Two supports hold a battery crate above the flat keel of an ABS boat; design one for both sides. The crate's underside is 45 mm above the keel's inner face, and the loaded crate weighs about 11 kg, so each support carries 54 N at rest. Measured from the crate's middle, its floor has screw holes 55 mm fore and aft and 84 mm to each side, for 3.5 × 16 mm tapping screws driven from above. A heat spreader reaches 65 mm to each side between the supports, and the keel's flat ends 93 mm out. The place is damp, and the support can't be screwed through the keel.

With no screws allowed below, the support is bonded to the keel, and ABS on ABS gives the best joint. It is routed from 8 mm plate, as a laser would char the edge to be bonded and drive toxic fumes out of the ABS, and stands on edge, from 80 to 88 mm out, clear of both the spreader and the end of the flat.

The thickness comes from the screws: a 2.8 mm pilot leaves 2.6 mm of wall on each side. The two pilots are drilled 16 mm deep into the top edge, 110 mm apart. The piece is 150 mm long, which leaves 20 mm beyond each screw, and 44.9 mm high, with 0.1 mm for adhesive.

A slot of 90 × 21 mm lightens the middle. It ends 10 mm short of the screws' centres, so the threads bite in full material, and it leaves 12 mm above and below. At 54 N the stress is negligible.

The model, in FreeCAD:

```python
"""Bearer. Bonded on the keel flat under the battery tray; x is along the boat, y up from its top edge."""

import FreeCAD as App
import Part
from FreeCAD import Vector

KEEL_Z = 90
SHELL = 3
BOND_LINE = 0.2  # the adhesive is a gap-filling methacrylate; half of this is left under the bearer
STRINGER_T = 8
BATTERY_Z = 138
BEARER_SCREW_X = 55
SIDES = (-1, 1)  # here the fore and the aft screw


def slot(length, width, height, centre):
    """A slot along x with round ends, length overall, extruded up from its centre."""
    r = width / 2
    x = length / 2 - r
    edges = [
        Part.LineSegment(Vector(-x, -r, 0), Vector(x, -r, 0)).toShape(),
        Part.Arc(Vector(x, -r, 0), Vector(x + r, 0, 0), Vector(x, r, 0)).toShape(),
        Part.LineSegment(Vector(x, r, 0), Vector(-x, r, 0)).toShape(),
        Part.Arc(Vector(-x, r, 0), Vector(-x - r, 0, 0), Vector(-x, -r, 0)).toShape(),
    ]
    body = Part.Face(Part.Wire(edges)).extrude(Vector(0, 0, height))
    return body.translated(centre)


def bored(d, depth):
    """A drilled hole from z = 0 down, with the drill's point."""
    down = Vector(0, 0, -1)
    hole = Part.makeCylinder(d / 2, depth, Vector(0, 0, 0), down)
    point = Part.makeCone(d / 2, 0, 0.3 * d, Vector(0, 0, -depth), down)
    return hole.fuse(point)


PILOT_D, PILOT_DEEP = 2.8, 16
BEARER_PILOTS = [
    App.Placement(Vector(s * BEARER_SCREW_X, 0, 0), App.Rotation(Vector(1, 0, 0), -90)) for s in SIDES
]
WELL_FOOT = KEEL_Z + SHELL + BOND_LINE / 2

high = BATTERY_Z - WELL_FOOT
length = 2 * (BEARER_SCREW_X + 20)
beam = Part.makeBox(length, high, STRINGER_T, Vector(-length / 2, -high, -STRINGER_T / 2))
beam = beam.cut(slot(2 * (BEARER_SCREW_X - 10), high - 24, STRINGER_T + 2, Vector(0, -high / 2, -STRINGER_T / 2 - 1)))
for pilot in BEARER_PILOTS:
    beam = beam.cut(bored(PILOT_D, PILOT_DEEP).transformed(pilot.toMatrix()))

result = beam.removeSplitter()
Part.show(result)
```
